Each of a diving vehicle's five thrusters needs a ring round its propeller, to raise thrust and keep lines and hands off the blade tips. Twenty-five a year.

Datum: shaft axis, z = 0 on the face of the two struts that carry the ring; water enters there and leaves toward +z.

- Propeller 189 mm across, blade tips between z = 60 and 78. It also runs in reverse.
- Struts: M5 screws at (−99.8, ±21) and (101.4, ±11), reaching 15 mm past z = 0.
- Thrust up to 110 N either way.
- The thruster's mount, beside the ring, begins 113 mm from the axis.
- Sea water from 4 °C, down to 1000 m; knocks on deck. It should add little weight in water.

HDPE suits this ring: it is slightly lighter than water, does not corrode and takes knocks. At 25 a year it is turned from thick tube.

The throat is 192 mm, which leaves 1.5 mm round the blade tips. Cooling from 20 to 4 °C takes about 96 × 16 × 0.00015 = 0.2 mm of that. The throat stays cylindrical from z = 3 to 80, so the tips run in it over their whole width. Behind them it flares to 204 mm at the exit, z = 96.

The outside is 216 mm, so the wall is 12 mm. The screws set it: M5 threads in the middle of the inlet rim keep 3.5 mm of plastic on each side from z = 3 on, and 0.5 mm at the face itself, where the edges are rounded. They are 17 mm deep, more than three diameters, because HDPE is soft. Both edges of the inlet are rounded by 3 mm, to lead the water in and keep lines from chafing.

CAD program (CadQuery, mm):

```python
"""Duct."""

from math import sqrt
import cadquery as cq

PITCH = {3: 0.5, 4: 0.7, 5: 0.8, 6: 1, 8: 1.25, 12.7: 1.27, 16: 2, 20: 1.5}
CORE = {3: 2.5, 4: 3.3, 5: 4.2, 6: 5, 8: 6.8, 12.7: 11.5, 20: 18.5}
DUCT_R, DUCT_L, THROAT_R, DUCT_LIP, DUCT_EXIT_R, DUCT_FLARE = 108, 96, 96, 3, 102, 16
DUCT_SCREW_R, INNER_SCREW_Y, OUTER_SCREW_Y = 102, 21, 11
BOTH = (-1, 1)


def drill(points, d, depth):
    return cq.Workplane("XY").pushPoints(points).circle(d / 2).extrude(depth)


def tap(points, d, depth):
    """A blind thread on a core hole that is three pitches deeper."""
    return drill(points, d, depth).union(drill(points, CORE[d], depth + 3 * PITCH[d]))


DUCT_SCREWS = [(way * sqrt(DUCT_SCREW_R**2 - y**2), s * y) for way, y in ((-1, INNER_SCREW_Y), (1, OUTER_SCREW_Y)) for s in BOTH]


def make_duct():
    return (
        cq.Workplane("XZ")
        .moveTo(THROAT_R, DUCT_LIP)
        .lineTo(THROAT_R, DUCT_L - DUCT_FLARE)
        .tangentArcPoint((DUCT_EXIT_R, DUCT_L), relative=False)
        .lineTo(DUCT_R - 2, DUCT_L)
        .tangentArcPoint((DUCT_R, DUCT_L - 2), relative=False)
        .lineTo(DUCT_R, DUCT_LIP)
        .tangentArcPoint((DUCT_R - DUCT_LIP, 0), relative=False)
        .lineTo(THROAT_R + DUCT_LIP, 0)
        .tangentArcPoint((THROAT_R, DUCT_LIP), relative=False)
        .close()
        .revolve(360, (0, 0, 0), (0, 1, 0))
        .cut(tap(DUCT_SCREWS, 5, 17))
    )


result = make_duct()
```
